- Needed: a bush that keeps the moving electrode of a variable vacuum capacitor centred while it slides 22 mm.
- Datum: the bush's outer end, where the flange of a drive nut lands with up to 540 N inward. Distances run inward.
- The moving tube is ground stainless, 15.48 mm across.
- The electrode's far rims are 140 mm from the datum at the start of travel and may sag 0.04 mm at most from play, with the unit lying down.
- It is carried by a copper ring with a 21 mm bore from 9 to 28 mm. Two air holes open in the ring's outer face, 13 mm from the axis at their nearest; keep them open.
- Inside the ring is a 41 mm bore. The electrode's hub comes to 82.5 mm from the datum at full travel.
- Fitted after all hot work. Runs greased, in air, at up to 87 °C.
- 1,000 a year.

Sag at the rims decides the length. With a 15.5 mm bore the play is 0.02 mm. A 40 mm bush would let the rims drop 0.01 + 0.02 × 100 / 40 = 0.06 mm, too much. At 78 mm the overhang shrinks to 62 mm and the sag to 0.026 mm, and the hub still stops 4.5 mm short of the bush.

Phosphor bronze runs well against ground stainless and is turned and bored in line. The shank is 20.98 mm for the ring's bore and is held with retaining compound, which is possible because no heat follows. The compound doesn't carry the nut's 540 N: a 24 mm head, 9 mm long, rests on the ring's face and leaves the air holes clear by 1 mm.

Two grooves in the bore, 4 mm wide and 0.5 mm deep, store grease along the sliding length. Chamfers at both mouths keep the edges from scraping it off.

The part in OpenSCAD (millimetres):

```openscad
// Guide.

$fn = 96;

CLOSE_FIT = 0.02;
GUIDE_D = 21;
GUIDE_BORE = 15.5;
GUIDE_L = 78;
GUIDE_HEAD_D = 24;
GUIDE_HEAD_L = 9;
GREASE_D = 16.5;
GREASE_W = 4;
GREASE_Z = [-54, -28];
EDGE = 0.4;  // chamfer on turned edges
eps = 0.01;

// Half section of the headed body, head at the top.
module body_profile() {
    r = (GUIDE_D - CLOSE_FIT) / 2;
    polygon([
        [0, -GUIDE_L],
        [r - EDGE, -GUIDE_L],
        [r, -GUIDE_L + EDGE],
        [r, -GUIDE_HEAD_L],
        [GUIDE_HEAD_D / 2, -GUIDE_HEAD_L],
        [GUIDE_HEAD_D / 2, 0],
        [0, 0]
    ]);
}

// Half section of the bore, chamfered at both ends.
module bore_profile() {
    r = GUIDE_BORE / 2;
    polygon([
        [-eps, -GUIDE_L - eps],
        [r + EDGE + eps, -GUIDE_L - eps],
        [r, -GUIDE_L + EDGE],
        [r, -EDGE],
        [r + EDGE + eps, eps],
        [-eps, eps]
    ]);
}

rotate_extrude()
    difference() {
        body_profile();
        bore_profile();
        for (z = GREASE_Z)
            translate([0, z])
                square([GREASE_D / 2, GREASE_W]);
    }
```
